- Passes the motion of a robot's wrist joint from its hub to the next link's casting.
- Datum: the hub's end face; plus is toward the next link.
- Hub: a Ø11.99 pilot, 3.5 mm high. On a 30 mm circle it has six M3 threads (first at 30°), three Ø3 dowels (first at 0°, within 0.01 mm of their places from the pilot), and one M3 at 300° for a cable clip.
- Next link: bore Ø70 from −7 to +1.5 mm, where it stops on a ledge with a Ø68.2 opening. At −3.1 mm are six radial M3 × 8 screws (first at 30°) that reach in to a radius of 29.6 mm, and at 0° a Ø3 pin to a radius of 32.6 mm.
- Standing still underneath: screw heads within Ø54, up to −0.5 mm, and a wide rim from −8 mm down.
- Any flange must fit any hub.
- 36 N m peak, about 9 N m of tilt; 1,200 a year.

I make a shallow bell: a plate on the hub, and a rim that hangs down round the still parts. It is turned from 6061 bar in line with its Ø12 bore.

The plate is 3.5 mm thick. The countersinks take 1.7 mm and leave 1.8 mm under the heads. The dowels carry the torque, 36 / 0.015 / 3 = 800 N each, which is 76 MPa on the hole's wall. Their holes are reamed to Ø3.01 within 0.01 mm of their places from the bore, so flanges and hubs interchange, if need be under a press.

The rim is Ø69.96 outside and Ø59 inside, a 5.5 mm wall. The lip screws' threads run right through it, and the screws end 0.1 mm short of its inside. A slot for the pin narrows from 5 to 3.04 mm. A Ø3.4 hole passes the clip's screw.

CAD program (CadQuery, mm):

```python
"""Small output flange. z = 0 is the joint's split, 7.5 mm below the hub's end face; plus is toward the next link."""

import cadquery as cq

PLAY = 0.04  # on the diameter of slip fits and bonded seats
PILOT = 0.01  # on the diameter of the dowels' reamed holes
RIM_PLAY = 0.04  # of a cartridge in its housing, H7/g6
LEAD_IN = 0.4
SPLIT_GAP = 0.5  # each side of a joint's split
CLEARANCE = {2: 2.4, 2.5: 2.9, 3: 3.4, 4: 4.5, 5: 5.5, 6: 6.6, 8: 8.4}
PITCH = {2: 0.4, 2.5: 0.45, 3: 0.5, 4: 0.7, 5: 0.8, 6: 1, 8: 1.25}
SUNK = 0.2  # countersunk heads below the surface
LIP_SCREW, LIP_SCREW_L, RIM_EDGE = 3, 8, 0.3
CLOCK_PIN_D, CLOCK_PIN_L = 3, 5  # through each lip, into a slot of the rim
CLOCK_WAY = 5
CLOCK_FLARE = 2.5
CLIP_SCREW = 3
HUB_SCREWS, HUB_DOWELS = 6, 3

d = 78  # housings and band
band_w = 18
lip_d = 75.6  # under the band
rim_d = 70  # bore of the lips
lip_screws, lip_screw_z = 6, 4.4
spline_z = -31.5  # seat of the circular spline
spline_w = 6
cup_l = 18
pilot_d = 12
hub_screw = 3  # and the dowels between these screws
hub_pcd = 30
clip_angle = 300  # of the harness's clip round the output flange
roller_w = 8
inner_ring_t, outer_ring_t = 1.5, 2
bell_bore, bell_t = 59, 3.5

spline_top = spline_z + spline_w
cup_top = spline_top + cup_l
roller_z = cup_top + inner_ring_t
roller_top = roller_z + roller_w
bolt_z = roller_top + outer_ring_t
hub_top = bolt_z + 3.5
bell_top = hub_top + bell_t
slot_floor = lip_d / 2 - CLOCK_PIN_L - 2 * SUNK
rim_tap = LIP_SCREW_L + SUNK - (lip_d - rim_d) / 2 + 1.6 * PITCH[LIP_SCREW]

rim, barrel = rim_d - RIM_PLAY, bell_bore + 4

flange = (
    cq.Workplane("XY", origin=(0, 0, SPLIT_GAP))
    .circle(rim / 2)
    .extrude(band_w / 2 - SPLIT_GAP)
    .faces("<Z").edges().chamfer(LEAD_IN)
    .faces(">Z").edges().chamfer(RIM_EDGE)
    .faces(">Z").workplane()
    .circle(barrel / 2)
    .extrude(bell_top - band_w / 2)
    .faces(">Z").edges().chamfer(1)
    .faces("<Z").workplane()
    .circle(bell_bore / 2)
    .cutBlind(-(hub_top - SPLIT_GAP))
    .faces(">Z").workplane()
    .hole(pilot_d)
    .edges("%CIRCLE").edges(cq.selectors.RadiusNthSelector(0)).edges("<Z")
    .chamfer(LEAD_IN)
)

# Clearance holes for ISO 10642 screws
flange = (
    flange.faces(">Z").workplane(origin=(0, 0, bell_top))
    .polarArray(hub_pcd / 2, 180 / HUB_SCREWS, 360, HUB_SCREWS)
    .cskHole(CLEARANCE[hub_screw], 2.24 * hub_screw, 90)
)

# The dowels carry the torque from the hub into the output flange
flange = (
    flange.faces(">Z").workplane(origin=(0, 0, bell_top))
    .polarArray(hub_pcd / 2, 0, 360, HUB_DOWELS)
    .hole(hub_screw + PILOT)
)

# Clip screw through the output flange into the hub, between two of the flange's screws
flange = (
    flange.faces(">Z").workplane(origin=(0, 0, bell_top))
    .polarArray(hub_pcd / 2, clip_angle, 360, 1)
    .hole(CLEARANCE[CLIP_SCREW])
)

# The tapped holes that a lip's screws go into, half a step off the x axis
rim_thread = (
    cq.Workplane("YZ", origin=(rim_d / 2, 0, lip_screw_z))
    .circle(LIP_SCREW / 2)
    .extrude(-rim_tap)
)
for k in range(lip_screws):
    flange = flange.cut(rim_thread.rotate((0, 0, 0), (0, 0, 1), (180 + 360 * k) / lip_screws))

# Along the outside of a cartridge: a flare leads the pin of a lip into the rim, the only piece that it fits closely
snug = (CLOCK_PIN_D + PLAY) / 2
flank = [
    (CLOCK_WAY / 2, d),
    (CLOCK_WAY / 2, band_w / 2),
    (snug, band_w / 2 - CLOCK_FLARE),
    (snug, 0),
]
clock_slot = (
    cq.Workplane("YZ", origin=(slot_floor, 0, 0))
    .polyline(flank + [(-y, z) for y, z in reversed(flank)])
    .close()
    .extrude(CLOCK_PIN_L)
)

result = flange.cut(clock_slot)
```
